Spray must not creep in between a drone's removable hood and its bottom plate. Eight equal seals close that gap, each from one arm to the next. Dimensions are from the aircraft's upright axis.

- Hood's inner face, at the plate's top: an octagon with flats at 259.8 mm, and a stub at each corner over an arm, 34.8 mm to each side of the arm's axis; inner corners have a radius of 20
- Plate's edge: flats at 258.5, stubs 33.5 to each side
- The arms lie 22.5° to each side of the seal's middle; an arm seal stands across each stub from 309 mm outward
- The hood lifts straight off, often, by hand
- Water, spray chemicals, sun, -10 to 40 °C
- 1,600 a year

The gap between plate and hood is only 1.3 mm, but the hood is a formed shell and won't hold that exactly. A soft lip that overhangs the plate can follow it, as far as it reaches.

I cut the seal flat from 0.5 mm EPDM, which stands water and weather, on a steel-rule die. Its outer edge lies at 262.3 mm, 2.5 mm past the hood's inner face, so it folds down as the hood comes down. It overhangs the plate by 3.8 mm. The other 8 mm of its width lie on the plate, enough for a bond line.

Heat and forming call for that reach. In air of 40 °C the sun heats the dark ASA hood to about 60 °C, and from 20 °C it outgrows the aluminium plate by 260 × (40 × 0.000095 - 20 × 0.000023) = 0.9 mm at the flats. A lip that pressed only 0.5 mm into the hood would then leave a gap of 0.4 mm; forming can put a side another 1 mm out, and a gap of 1.4 mm would let spray in. This lip still has 0.6 mm of press even then.

Cold sets the thickness. At -10 °C a hood of true size closes in on the plate by 260 × 30 × (0.000095 - 0.000023) = 0.6 mm, which leaves a gap of 0.7 mm. A 1 mm sheet couldn't fold down into that, but 0.5 mm can, and it bends more easily when the hood is put on and lifted off by hand. A side formed more than 0.2 mm inward would still pinch it in such cold. So try each hood at 20 °C on a plate without seals: where a feeler of 0.5 + 0.6 = 1.1 mm won't pass between them, sand the hood's inner face until it does.

One piece follows the octagon's side, turns both corners and runs out along one side of each stub. Its ends are cut square to the arms at 309 mm, where they meet the arm seals. That leaves no joint along the side itself.

The part in CadQuery (millimetres):

```python
"""Rim seal."""

import math
import cadquery as cq

HINGE_R = 353
ARMS = [22.5 + 45 * k for k in range(8)]


def polar(radius, angle, across=0):
    """A point at a radius along the ray at that angle, and so far to its left."""
    c, s = math.cos(math.radians(angle)), math.sin(math.radians(angle))
    return radius * c - across * s, radius * s + across * c


BODY_FLAT = 262  # half the octagon across its flats
HOOD_STUB_HALF = 37
HOOD_CORNER = 18
HOOD_WALL = 2

COLLAR_L = 14
COLLARS = (-133, -51)
FORK_SHOULDER = COLLARS[1] + COLLAR_L / 2
RIM_SEAL = (HOOD_WALL - 2.3, 11.5)  # both edges, inward from the hood's outline; the lip reaches past the hood's inner face, to follow a hood that is hot or formed wide
RIM_SEAL_T = 0.5  # thin enough to fold down beside the plate when cold narrows the gap


def inside_hood(inset, end):
    """The hood's outline from one arm to the next, moved inward, with sharp corners."""
    flat, stub_half = BODY_FLAT - inset, HOOD_STUB_HALF - inset
    arm = math.radians(ARMS[0])
    neck = (flat - stub_half * math.sin(arm)) / math.cos(arm)
    return [
        polar(end, -ARMS[0], stub_half),
        polar(neck, -ARMS[0], stub_half),
        polar(neck, ARMS[0], -stub_half),
        polar(end, ARMS[0], -stub_half),
    ]


def rim_seal():
    """Lies on the bottom plate's rim from one arm seal to the next, and wipes the hood."""
    end = HINGE_R + FORK_SHOULDER
    lip = inside_hood(RIM_SEAL[0], end)
    inner = inside_hood(RIM_SEAL[1], end)
    return (
        cq.Workplane("XY")
        .polyline(lip + inner[::-1])
        .close()
        .extrude(RIM_SEAL_T)
        .edges("|Z")
        .filter(lambda e: abs(e.Center().x - (BODY_FLAT - RIM_SEAL[0])) < 0.01)
        .fillet(HOOD_CORNER + RIM_SEAL[0])
        .edges("|Z")
        .filter(lambda e: abs(e.Center().x - (BODY_FLAT - RIM_SEAL[1])) < 0.01)
        .fillet(HOOD_CORNER + RIM_SEAL[1])
    )


result = rim_seal()
```
